Fitters open the terminal box of a servo motor from above to reach its connectors. What closes it has to keep weld dust and splashes out (IP64).

- Box rim: 79 x 96 outside.
- Four M3 threads, 9 deep, on a 71 x 88 rectangle, centred on the rim.
- A closed foam seal, 3 wide and 2 high, lies in a 1.4 deep rebate round the opening and must stay squeezed between the screws. Take 0.05 MPa as its pressure.
- Above the rim, 22.5 mm is free, screw heads included.
- The need is 1,200 a year, with no money for a press tool.

A flat plate does this job, so it is laser cut from aluminium 5052 and needs no tool; paint protects it.

Stiffness between the screws sets the thickness. The foam pushes with 0.05 MPa x 3 mm = 0.15 N/mm over the longest span of 88 mm. A 20 mm wide edge strip, 2.66 mm thick, then bows by about 0.05 mm. The foam is squeezed by 0.6 mm, so it keeps nearly all of that in the middle of the span.

The outline follows the rim at 79 x 96 with 1 mm corners, and no edge stands out to catch a sleeve or cable. The four holes are 3.4 mm, which lets the M3 screws find their threads. With pan heads on top it takes about 5 mm of the free height.

The part in CadQuery (millimetres):

```python
"""Lid."""

import cadquery as cq

THREADS = {2.5: (0.45, 2.05, 2.9), 3: (0.5, 2.5, 3.4), 4: (0.7, 3.3, 4.5), 5: (0.8, 4.2, 5.5), 6: (1, 5, 6.6), 12: (1.75, 10.2, 13.5)}
BOX_L = 79
BOX_W = 96
BOX_EDGE = 1
LID_T, LID_SCREWS, LID_TAP = 2.66, (71, 88), (3, 9, 11.5)


def corners(length, width):
    return [(i * length / 2, j * width / 2) for i, j in ((1, 1), (-1, 1), (-1, -1), (1, -1))]


lid = (
    cq.Workplane("XY")
    .box(BOX_L, BOX_W, LID_T, centered=(True, True, False))
    .edges("|Z")
    .fillet(BOX_EDGE)
    .faces(">Z")
    .workplane(origin=(0, 0, LID_T))
    .pushPoints(corners(*LID_SCREWS))
    .hole(THREADS[LID_TAP[0]][2])
)

result = lid
```
